This is the rigid body of a suction pad that lifts steel plate. Heights are from the lip of its rubber seal as it lies spread on the plate; a free lip hangs 10 mm lower.

- The seal grips the body's rim in a groove 244 mm in diameter, from 14.9 to 19.1 mm high. Each cheek needs 0.9 mm of squeeze. Above the rim the seal reaches in to 226 mm in diameter.
- A 36 mm steel ball, centred at 33 mm and flat 15 mm below its centre, joins the pad to its stem and tilts in it by up to 12° each way.
- A screwed ring with an M45 x 1.5 spigot, 11 mm long, holds the ball down. Its 62 mm flange rests at 45 mm.
- A rubber disc, 40 x 3 mm, sits under the middle with its lower face at 9 mm.
- One R1/4 hose fitting with a 17 mm hexagon leads to the space below.
- Load: 1,962 N up at the ball, and up to 0.85 bar of vacuum below.
- Light enough to follow the work; 1,000 a year.

At 1,000 a year a gravity die pays, and A356 keeps the pad light. The casting is a 6 mm disc with a 62 mm hub. Six 4 mm ribs carry the pull from hub to rim, and the port boss stands between two of them. Hub and ribs have 3° of draft, and their roots 2 mm fillets.

The rim is 6 mm thick where the seal's groove is 4.2, which gives the 0.9 mm squeeze on each side. A low kerb runs just inside the seal.

The hub is machined from above. A seat of 18.1 mm radius takes the ball with 0.1 mm play, and a well below clears its flat. The well stops 4 mm above the hub's foot, so the ball joint needs no air seal. Above it the M45 thread is 12 mm long and leaves 8.5 mm of wall. The port is tapped G1/4 right through, 92 mm from the centre.

CAD program (CadQuery, mm):

```python
"""Pad plate."""

import math
import cadquery as cq


def tan(angle):
    return math.tan(math.radians(angle))


M45 = (45, 1.5, 43.5)
G14 = (13.16, 1.337, 11.8)
RIM_D = 244
RIM_Z = 14
RIM_T = 6
HUB_D, HUB_TOP, HUB_DRAFT, RIBS, RIB_T, RIB_REACH, RIB_FILLET = 62, 45, 3, 6, 4, 108, 2
PAD_PORT_R, PAD_PORT_D, PAD_PORT_TOP = 92, 26, 30
KERB_D, KERB_W, KERB_H = 223, 6, 3.5  # a raised ring just inside the seal
BEAD_Z = 9
BUFFER_T = 3
HUB_FOOT = BEAD_Z + BUFFER_T
BALL_Z = 33
SEAT_R = 18.1
RELIEF_D, RELIEF_Z, RELIEF_W, WELL_D, WELL_Z = 46, 29, 4, 20, 16


def rod(d, start, end):
    return cq.Workplane("XY", origin=(0, 0, start)).circle(d / 2).extrude(end - start)


def tapped(at, thread, tap_depth, depth):
    """Cutter for a tapped hole going down from its mouth, with a drill point."""
    tap_r, r = thread[0] / 2, thread[2] / 2
    return (
        cq.Workplane("XZ", origin=at)
        .polyline([(0, 0), (tap_r, 0), (tap_r, -tap_depth), (r, -tap_depth), (r, -depth), (0, -depth - r * tan(31))])
        .close()
        .revolve(360, (0, 0), (0, 1))
    )


def pad_casting():
    """Disc, hub, ribs, kerb, port boss and a low blank boss opposite it; the die parts at the disc's underside."""
    deck, rim, hub = RIM_Z + RIM_T, RIM_D / 2, HUB_D / 2
    root = hub + (HUB_TOP - deck) * tan(HUB_DRAFT)
    part = (
        cq.Workplane("XZ")
        .polyline([(0, HUB_FOOT), (hub - 8, HUB_FOOT), (hub, RIM_Z), (rim, RIM_Z), (rim, deck), (root, deck),
                   (hub, HUB_TOP), (0, HUB_TOP)])
        .close()
        .revolve(360, (0, 0), (0, 1))
    )

    ends = [(hub - 2, HUB_TOP - 2), (RIB_REACH, deck + RIB_FILLET + 0.5)]
    sections = []
    for _, top in ends:
        w = RIB_T / 2 + (top - deck + 1) * tan(HUB_DRAFT)
        sections.append([(-w, deck - 1), (w, deck - 1), (RIB_T / 2, top), (-RIB_T / 2, top)])
    rib = (
        cq.Workplane("YZ", origin=(ends[0][0], 0, 0))
        .polyline(sections[0]).close()
        .workplane(offset=ends[1][0] - ends[0][0])
        .polyline(sections[1]).close()
        .loft(ruled=True)
    )
    for k in range(RIBS):
        part = part.union(rib.rotate((0, 0, 0), (0, 0, 1), (k + 0.5) * 360 / RIBS))

    for s, top in ((1, PAD_PORT_TOP), (-1, deck + 4)):
        boss = (
            cq.Workplane("XY", origin=(s * PAD_PORT_R, 0, deck))
            .circle((PAD_PORT_D + 2) / 2)
            .extrude(top - deck, taper=6)
        )
        part = part.union(boss)

    top_face = part.faces("|Z").filter(lambda f: abs(f.Center().z - deck) < 0.1).val()
    part = part.newObject([edge for wire in top_face.innerWires() for edge in wire.Edges()]).fillet(RIB_FILLET)

    mid, foot = (KERB_D - KERB_W) / 2, KERB_W / 2
    crest = foot - KERB_H / tan(75)
    kerb = (
        cq.Sketch()
        .polygon([
            (mid - foot - 2, deck - 1), (mid + foot + 2, deck - 1), (mid + foot + 2, deck), (mid + foot, deck),
            (mid + crest, deck + KERB_H), (mid - crest, deck + KERB_H), (mid - foot, deck), (mid - foot - 2, deck),
            (mid - foot - 2, deck - 1),
        ])
        .vertices("not (<X or >X)")
        .fillet(1.5)
        .reset()
    )
    return part.union(cq.Workplane("XZ").placeSketch(kerb).revolve(360, (0, 0), (0, 1)))


result = (
    pad_casting()
    .cut(rod(M45[0], RELIEF_Z, HUB_TOP))
    .cut(rod(RELIEF_D, RELIEF_Z, RELIEF_Z + RELIEF_W))
    .cut(cq.Workplane("XY", origin=(0, 0, BALL_Z)).sphere(SEAT_R, angle1=-60))
    .cut(rod(WELL_D, WELL_Z, RELIEF_Z))
    .cut(tapped((PAD_PORT_R, 0, PAD_PORT_TOP), G14, 20, 24))
)
```
